- Carries three operator controls on the front of a machine: one emergency stop and two lit push buttons.
- Each control needs a 22.5 mm hole and clamps on thin sheet from both sides. The collar in front is 29.5 across, the stop's mushroom head 40. The contact block behind is 38 high.
- It covers an opening of 180 x 52 in a painted sheet-steel band. The band is flat over a height of 95, centred on the opening.
- Controls must come out to the front for service, with their wires on.
- A palm must be able to hit the stop without touching its neighbour.
- Hard slaps by hand; dust. 30 a year.

A separate plate lets the three controls be wired on the bench and drawn out to the front later. It is 220 x 80, so it laps the opening by 20 at the ends and 14 above and below, and stays on the flat of the band.

The holes are at 57 pitch. Between the 40 mm mushroom and the next collar that leaves 22 mm. The outer holes still lie well inside the 180 opening, and the contact blocks pass its 52 height.

A slap on the stop bends the plate, so I support it near the buttons: six M4 screws, three along the top and three along the bottom, 66 apart in height. The middle pair clears the centre button's collar.

Steel sheet of 2 mm suits the buttons' clamping nuts. The plate is laser-cut with 3 mm corners, tumbled and powder coated; there is nothing to fold.

The model, in CadQuery:

```python
"""Button plate."""

import cadquery as cq

SHEET = 2
BUTTON_PLATE_W = 220
PLATE_H = 80
BUTTON_PITCH, BUTTON_HOLE = 57, 22.5
CLEARANCE = {3: 3.4, 4: 4.5, 5: 5.5, 6: 6.6, 8: 9, 10: 11}


def make_button_plate():
    return (
        cq.Workplane("XZ")
        .rect(BUTTON_PLATE_W, PLATE_H)
        .extrude(SHEET)
        .edges("|Y")
        .fillet(3)
        .pushPoints([(-BUTTON_PITCH, 0), (0, 0), (BUTTON_PITCH, 0)])
        .circle(BUTTON_HOLE / 2)
        .cutBlind(SHEET)
        .rarray(BUTTON_PLATE_W / 2 - 8, PLATE_H - 14, 3, 2)
        .circle(CLEARANCE[4] / 2)
        .cutBlind(SHEET)
    )


result = make_button_plate()
```
